Between welds a chiller's compressor keeps running, and this line then takes hot R-410A gas from a tee on the discharge line to the solenoid valve that lets it into the evaporator. Let the datum be the line's lower end, upright in the tee's socket, with x toward the valve and z up: the other end lies level in the valve at x = 532, z = 59 mm in the same upright plane, both sockets being 7.1 mm in bore, 6 deep and sealed for good, and a clip for 7 mm tube holds the line at x = 494. The water tank's lid begins at x = 346 with its top at z = 31, and before it a water hose and the laser's fibre cross over the line's path on their way up to the deck, so that foam tape good to 150 °C is wound 3 mm thick on the brazed line from x = 24 to x = 254; the circuit is rated to 42 bar, and 400 lines are built a year.

Tee and valve lie in one upright plane, so the line is bent flat, without any twist between bends. It is copper tube of 7 x 0.5 mm, brazed at both ends, and sees 4.2 x 7 / (2 x 0.5) = 29 MPa at 42 bar.

It leaves the tee upward and turns level at z = 30. This low run passes under the fibre and the hose. It is straight from x = 15 to x = 262, so the foam that keeps its heat from them lies clear of the bends. It can't go on at that height, since it would strike the edge of the tank's lid, so it climbs 29 mm over a length of 50 and is level again by x = 320, 26 mm before the lid. From there it runs straight through the clip into the valve, 24 mm clear of the lid.

The climb uses two bends of 30°, as two right angles of 15 mm radius would need at least 30 mm of height. All three bends have a radius of 15 mm, for one tool, and the first still leaves 15 mm of straight tube at the tee, 6 of them in the socket.

The part in CadQuery (millimetres):

```python
"""Bypass line."""

from math import cos, radians
import cadquery as cq

WALL = 1.5
BASE_T = 2.5
BASE_Z = 72
FLOOR_Z = BASE_Z + BASE_T
TUBE_PITCH = 25
TUBES = 36
LINE_D, LINE_WALL, LINE_BEND, SOCKET = 7, 0.5, 15, 6
CONDENSER_X = -338
CONDENSER_Z = 96
ROW_OFFSET = TUBE_PITCH * cos(radians(30)) / 2
TUBE_AT = [(CONDENSER_X - ROW_OFFSET * (-1) ** k, CONDENSER_Z + TUBE_PITCH * (k + 0.5) / 2) for k in range(TUBES)]
TANK_Y = -65
TANK_Z = (245, 480)
GASKET_T = 2
GASKET_SQUEEZE = 0.3
TANK_LID_Z = TANK_Z[1] + GASKET_T - GASKET_SQUEEZE
COIL_R = 70
COIL_PITCH = 20
COIL_TURNS = 9.5
COIL_X = 130
COIL_INLET = (COIL_X + COIL_PITCH * COIL_TURNS, TANK_Y + COIL_R)


def bent(points, r):
    """Lines through the points, with an arc at each corner."""
    return cq.Wire.makePolygon(points).fillet(r)


OUTLET_Z = TUBE_AT[0][1]
LINE_X = -286
DISCHARGE_Z = 440
BYPASS_Z = TANK_LID_Z + WALL + OUTLET_Z - FLOOR_Z
BYPASS_VALVE_X = 240
TEE_H = 18
BYPASS_RUN_Z = 482
BYPASS_LINE = [(x, COIL_INLET[1], z) for x, z in ((LINE_X, DISCHARGE_Z + TEE_H - SOCKET), (LINE_X, BYPASS_RUN_Z), (-20, BYPASS_RUN_Z), (30, BYPASS_Z), (BYPASS_VALVE_X + SOCKET, BYPASS_Z))]


def from_start(points):
    return [cq.Vector(p) - cq.Vector(points[0]) for p in points]


result = (
    cq.Workplane("XY")
    .circle(LINE_D / 2)
    .circle(LINE_D / 2 - LINE_WALL)
    .sweep(bent(from_start(BYPASS_LINE), LINE_BEND))
)
```
